We need 50,000 a year of the ring that surrounds the magnets of a small outrunner and closes their magnetic circuit.

Measured from the motor's mounting face, the twelve magnets run from 2.8 to 7.8 mm. They are 2.4 mm wide, weigh 0.071 g each, alternate in polarity, and are glued inside this part with their backs at 6.48 mm radius. The field in the air gap is about 1.1 T. Above them an aluminium cap enters with a spigot of 13.045 mm h6, pressed in, and its shoulder stands at 8.65 mm. Below, the fixed base ends at 2.45 mm and must never be touched.

The rotor spins at 63,000 rpm in open air, and should be light. Nothing may stand outside a 16 mm diameter.

It has to conduct flux, so it is steel: S355, bored, turned and parted from tube in one chucking. Nickel plating keeps rust off outside.

The bore is 13.0 mm H6. That leaves 0.02 mm of glue behind the magnets and makes the spigot 0.023 to 0.045 mm tight. The ring runs from 2.7 to 8.65 mm, so it covers the magnets, meets the cap's shoulder and clears the base by 0.25 mm.

The wall is 0.5 mm, for 14 mm outside. Spin does not set it: at 63,000 rpm the ring's own mass makes about 16 MPa and the magnets add 12 MPa. Flux does. Half a pole's flux, 2.4 × 5 mm × 1.1 T / 2 = 6.6 µWb, over 0.5 × 5.95 mm is 2.2 T, so the steel saturates and some field leaks out. A thicker wall would leak less but put more mass at the largest radius. Chamfers of 0.1 mm lead the spigot in.

The part in OpenSCAD (millimetres):

```openscad
// Magnet ring. The rotor's back iron.

$fn = 96;

MOTOR_D = 14.0;
EDGE = 0.1; // broken edges and lead-ins
RING_Z = 2.7;
SEAM_Z = 8.65;
RING_BORE = 13.0;

module ring() {
    r_in = RING_BORE / 2;
    r_out = MOTOR_D / 2;
    rotate_extrude()
        polygon([
            [r_in + EDGE, RING_Z],
            [r_out - EDGE, RING_Z],
            [r_out, RING_Z + EDGE],
            [r_out, SEAM_Z - EDGE],
            [r_out - EDGE, SEAM_Z],
            [r_in + EDGE, SEAM_Z],
            [r_in, SEAM_Z - EDGE],
            [r_in, RING_Z + EDGE]
        ]);
}

ring();
```
